- Rear corner upright of a cabinet that carries a robot arm.
- Datum: its foot, z 0, on the base.
- Four 40 mm square aluminium rails end against it: two at z 0 to 40 and two at z 516 to 556, on two neighbouring faces. Their outer sides must run flush into the post.
- On top, at z 556, lies the arm's plate, whose corner has a 30 mm radius. The post's outer corner follows it.
- Load: about 700 N along the post when the arm is stretched out.
- People brush past this corner; indoors.
- 1,000 a year.

A square tube would leave a sharp corner under the rounded plate. I have a section extruded for it instead, in 6063-T6, and saw it to 556 mm. The whole shape comes from the die, and the alloy welds to the rails.

The section is 40 mm square with one corner rounded to 30 mm. The two faces that take the rails stay flat over their full width, and their corners have only 1 mm radii, so the welds can be dressed flush. Beside each rail 9 mm of flat outer face remains before the curve begins.

The wall is 3 mm all round. That leaves about 407 mm² of metal, so 700 N gives 1.7 MPa. The load doesn't need that much, and the soft zone beside the welds has ample reserve.

The part in build123d (millimetres):

```python
"""Rear post."""

import functools
from build123d import *

BASE_H = 300
SECTION = 40
SECTION_WALL = 4
POST_R = 30
PLINTH_Z = 856


def outline(points, plane=Plane.XY):
    """A sketch through corners (u, v); a third number is that corner's radius."""
    with BuildSketch() as sketch:
        corners = [p[:2] for p in points]
        turn = sum(a[0] * b[1] - a[1] * b[0] for a, b in zip(corners, corners[1:] + corners[:1]))
        Polygon(*(corners if turn > 0 else corners[::-1]), align=None)
        for u, v, radius in (p for p in points if len(p) > 2):
            fillet(sketch.vertices().sort_by_distance((u, v, 0))[0], radius)
    return plane * sketch.sketch


@functools.cache
def make_post(height):
    """A corner section, round toward +x and +y."""
    with BuildPart() as post:
        for inset, mode in ((0, Mode.ADD), (SECTION_WALL - 1, Mode.SUBTRACT)):
            half = SECTION / 2 - inset
            extrude(outline([(half, half, POST_R - inset), (-half, half, 1), (-half, -half, 1), (half, -half, 1)]), height, mode=mode)
    return post.part


result = make_post(PLINTH_Z - BASE_H)
```
